A hand knob on a ball launcher has a round recess in its front face, and your part closes it. The recess is 45.6 mm across at its floor, opening slightly to 45.8, and 3 mm deep. Measure from that floor.

In the middle an M4 x 12 pan-head screw, its head 8 mm across, passes through your part and then through the knob's 2.4 mm floor. It must still reach 7 mm into the steel spindle behind. It holds your part and the knob together, so the place under its head takes the full clamping force of a screw tightened by hand.

The rim must not stand proud of the knob's face, where fingers turn it. Pupils handle it daily, indoors. We need 2,000 a year.

It is a plain disc, so I mould it in ABS, parted at the flat back and gated at the edge.

The screw sets the middle. Of its 12 mm, 7 go into the spindle and 2.4 into the knob's floor, which leaves 2.6 mm under the head. A raised eye of that height, 12 mm across, supports the whole 8 mm head and passes the clamping force straight to the floor. Its hole is 4.5 mm.

At 45 mm the disc has 0.3 mm of play a side in the recess. The rim is 2.8 mm high and so lies 0.2 mm below the knob's face. Between rim and eye the disc is dished to 1.7 mm, which saves material where nothing loads it. The thicker eye and rim still set the cooling time.

The model, in build123d:

```python
"""Tilt knob cap."""

from build123d import *

TILT_CAP_D = 45


def turned(profile, at=(0, 0), rounds=()):
    """A half section of (radius, z) points revolved about z; rounds: (point's number, radius)."""
    with BuildSketch() as half:
        Polygon(*profile, align=None)
        for k, r in rounds:
            fillet(half.vertices().sort_by_distance((*profile[k], 0))[0], r)
    return Solid.revolve(Plane.XZ * half.sketch.faces()[0], 360, Axis.Z).translate((*at, 0))


d = TILT_CAP_D
screw = 4

r, eye = d / 2, screw + 2
with BuildPart() as cap:
    add(turned([(screw / 2 + 0.25, 0), (r, 0), (r - 0.1, 2.8), (r - 2, 2.8), (r - 4.5, 1.7), (eye + 1, 1.7), (eye, 2.6), (screw / 2 + 0.25, 2.6)]))

result = cap.part
```
